A small four-wheel robot base has three levels, and one plate design must serve for all of them: 3,000 a year. Measure from the plate's centre, along the four wheel axes.

- Pillars: M3, 97 out and 39 to each side.
- Motor brackets: M3, 127.5 and 142.5 out, 8 to each side.
- Brackets for larger motors: M3, 123 and 147 out, 15 to each side.
- The wheels' inner faces stand 162 out and rise past the middle plate.
- Connectors of 15.8 x 5.9 mm pass through the centre.
- A Raspberry Pi (58 x 49 mm) and an Arduino Uno screw on directly; users also bolt on parts of their own at places we can't foresee.
- Load: 30 N on top. On the middle level, a wheel pushes up with 24.5 N at 181.5 out.
- At most 350 g each, for dry indoor use.

Three plates in one product make mass matter, so I use 2 mm aluminium 5052-H32, about 300 g. It is flat, so it is laser cut and powder coated; one file serves all levels, with some holes unused on each.

The corners are cut off 155 mm from the centre, which leaves 7 mm to the wheels. The long edges fall between the wheels, 127 mm out.

All screw holes are 3.4 mm, which clears M3 and the Pi's M2.5 screws. The Pi's and Uno's patterns are placed so that two holes of each nearly coincide, and these become short slots. The Uno's pattern is mirrored in the file: the top plate is mounted turned over, and there the Uno lies face up. Radial, cross and edge slots, 4 mm wide, take the users' own parts. The central hole is 20 mm.

The wheel load bends the plate most across the slot 106 mm out, where about 87 mm of width remains: 24.5 x 75.5 / 58 = 32 MPa, low for this alloy. Stiffness there is the thing to test.

CAD program (build123d, mm):

```python
"""Deck plate."""

from build123d import *

DRIVES = {"right": (0, -86), "rear": (90, -13), "left": (180, -80), "front": (270, 21)}
M3_CLEAR = 3.4
DECK_T = 2
DECK_R, CORNER_W, CORNER_ROUND = 155, 50, 4  # centre to a cut corner, and that corner's length
CABLE_HOLE_D = 20
SLOT_W = 4
SPOKE_FROM, SPOKE_TO_CORNER, SPOKE_TO_EDGE = 36, 85, 89  # radial slots
CROSS_SLOT_R, CROSS_SLOT_L = 106, 46
EDGE_SLOTS = [(78.5, 15.5, 46.5), (116, 5, 52.5)]  # out from the centre; from and to along the edge
EDGE_HOLE_R = 119.5
PILLAR_R, PILLAR_SIDE = 97, 39
BRACKET_HOLE_R, BRACKET_HOLE_SIDE = (127.5, 142.5), 8
SPARE_HOLE_R, SPARE_HOLE_SIDE = (123, 147), 15  # for the bracket of a 37 mm gearmotor
PI_HOLES, PI_AT = (49, 58), (-40, 0)  # the Raspberry Pi's standard pattern, and its middle
UNO_HOLES = [(2.54, 13.97), (50.8, 15.24), (7.62, 66.04), (35.56, 66.04)]  # the Arduino Uno's standard pattern, mirrored: the board lies face up on the top plate, which is mounted turned over
UNO_AT = (-67.3, -44)  # that board's corner
SENSOR_HOLES = [(18, 41), (18, -41), (8, 35.5), (8, -35.5), (-44, -22), (-60, -22)]


def at_corners(radii, side):
    """Pairs of points astride each of the four axles."""
    pairs = [Vector(radius, way * side) for radius in radii for way in (-1, 1)]
    return [point.rotate(Axis.Z, bearing) for bearing, _ in DRIVES.values() for point in pairs]


def on_edge(out, along):
    """A point of a deck, given toward one of its long edges and along that edge."""
    return Vector(out, along).rotate(Axis.Z, 45)


def board_holes():
    """The round holes for the user's boards, and the ends of the two short slots where an Uno's hole and a Pi's overlap."""
    pi = [on_edge(PI_AT[0] + out * PI_HOLES[0] / 2, PI_AT[1] + along * PI_HOLES[1] / 2) for out in (-1, 1) for along in (-1, 1)]
    uno = [on_edge(UNO_AT[0] + out, UNO_AT[1] + along) for out, along in UNO_HOLES]
    shared = [(a, b) for a in pi for b in uno if (a - b).length < M3_CLEAR]
    single = [at for at in pi + uno if not any(at in ends for ends in shared)]
    return single + [on_edge(*at) for at in SENSOR_HOLES], shared


round_holes, shared_holes = board_holes()
with BuildPart() as plate:
    with BuildSketch() as outline:
        Polygon(*at_corners([DECK_R], CORNER_W / 2), align=None)
        fillet(outline.vertices(), CORNER_ROUND)
    extrude(amount=DECK_T)
    with BuildSketch():  # slots toward and across the corners
        with PolarLocations((SPOKE_FROM + SPOKE_TO_CORNER) / 2, 4):
            SlotCenterToCenter(SPOKE_TO_CORNER - SPOKE_FROM, SLOT_W)
        with PolarLocations(CROSS_SLOT_R, 4):
            SlotCenterToCenter(CROSS_SLOT_L, SLOT_W, rotation=90)
    extrude(amount=DECK_T, mode=Mode.SUBTRACT)
    with BuildSketch():  # slots toward and along the edges
        with PolarLocations((SPOKE_FROM + SPOKE_TO_EDGE) / 2, 4, start_angle=45):
            SlotCenterToCenter(SPOKE_TO_EDGE - SPOKE_FROM, SLOT_W)
        for out, start, end in EDGE_SLOTS:
            with PolarLocations(out, 4, start_angle=45), GridLocations(0, start + end, 1, 2):
                SlotCenterToCenter(end - start, SLOT_W, rotation=90)
    extrude(amount=DECK_T, mode=Mode.SUBTRACT)
    with BuildSketch():
        for start, end in shared_holes:
            SlotCenterPoint((start + end) / 2, end, M3_CLEAR)
    extrude(amount=DECK_T, mode=Mode.SUBTRACT)
    Hole(CABLE_HOLE_D / 2)
    with PolarLocations(EDGE_HOLE_R, 4, start_angle=45):
        Hole(M3_CLEAR / 2)
    with Locations(*at_corners([PILLAR_R], PILLAR_SIDE), *at_corners(BRACKET_HOLE_R, BRACKET_HOLE_SIDE),
                   *at_corners(SPARE_HOLE_R, SPARE_HOLE_SIDE), *round_holes):
        Hole(M3_CLEAR / 2)

result = plate.part
```
